Design the end piece that keeps a motor coil off the end of its steel tooth. Each of twelve teeth needs one at both ends: 192,000 a year.

Radii are from the motor's axis, heights from the stack's end face, in mm.
- Tooth: 7 wide from radius 25.4 to 35.6, where the yoke starts. Inward of 25.4 its tip spreads to 10.4 and reaches to the bore. Teeth stand 30° apart.
- A 1.8 hole, at radius 37.5 on the tooth's centre line, is there to locate the piece.
- The coil, of 0.75 wire wound under tension, lies between those two radii. It builds up 2.7 thick at the inner end and 5.3 at the outer.
- Film liners along the tooth's flanks stand 2.3 out of the stack, and the wire must pass over them.
- Nothing may enter the 48 bore, where the rotor turns.
- At the rear, a wiring ring with 1.8 holes at the same radius rests on the pieces, clear of the coils.
- 120 °C in service; varnished after winding.

With 192,000 a year and walls on both sides of a coil, this is an injection moulding. Glass-filled PBT is stiff enough for wire tension and suits 120 °C.

The saddle is as wide as the tooth, 7 mm, and 3 mm high, so the wire turns above the liners' 2.3 mm. Its long top edges are rounded to 0.6 mm to spare the enamel.

The walls follow the coil. The inner one needs 3 + 2.7 = 5.7 mm and is 6 high; the outer needs 8.3 and is 8.6. That outer top also carries the wiring ring clear of the copper. The inner wall starts at radius 24.3, just outside the bore. The outer is 18 mm wide, which leaves about 1 mm to its neighbour.

One 1.7 mm peg runs through a boss on the outer wall and stands out 1.4 mm at both ends: down into the tooth, up into the ring. So the same piece serves front and rear. The walls have 1° of draft.

The part in CadQuery (millimetres):

```python
"""Tooth insulator. It stands on a tooth's end; the coil lies over its saddle, between its two walls."""

import cadquery as cq

TOOTH_W = 7
TIP_W = 10.4
TIP_X = 25.4
YOKE_X = 35.6
PEG_R, PEG_D, PEG_L, PEG_PLAY = 37.5, 1.8, 1.4, 0.1
SADDLE_H, INNER_WALL_H, OUTER_WALL_H = 3, 6, 8.6

saddle = (
    cq.Workplane("XY", origin=(TIP_X - 0.5, 0, 0))
    .box(YOKE_X - TIP_X + 1, TOOTH_W, SADDLE_H, centered=(False, True, False))
    .edges("|X and >Z")
    .fillet(0.6)
)

inner_wall = (
    cq.Workplane("XY")
    .center(TIP_X - 1.1 / 2, 0)
    .rect(1.1, TIP_W + 1)
    .extrude(INNER_WALL_H, taper=1)
)

outer_wall = (
    cq.Workplane("XY", origin=(YOKE_X, 0, 0))
    .polyline([
        (0, -9), (1.6, -9), (1.6, -1.5), (3, -1.5),
        (3, 1.5), (1.6, 1.5), (1.6, 9), (0, 9),
    ])
    .close()
    .extrude(OUTER_WALL_H, taper=1)
)

peg = (
    cq.Workplane("XY", origin=(PEG_R, 0, -PEG_L))
    .circle((PEG_D - PEG_PLAY) / 2)
    .extrude(OUTER_WALL_H + 2 * PEG_L)
)

result = saddle.union(inner_wall).union(outer_wall).union(peg)
```
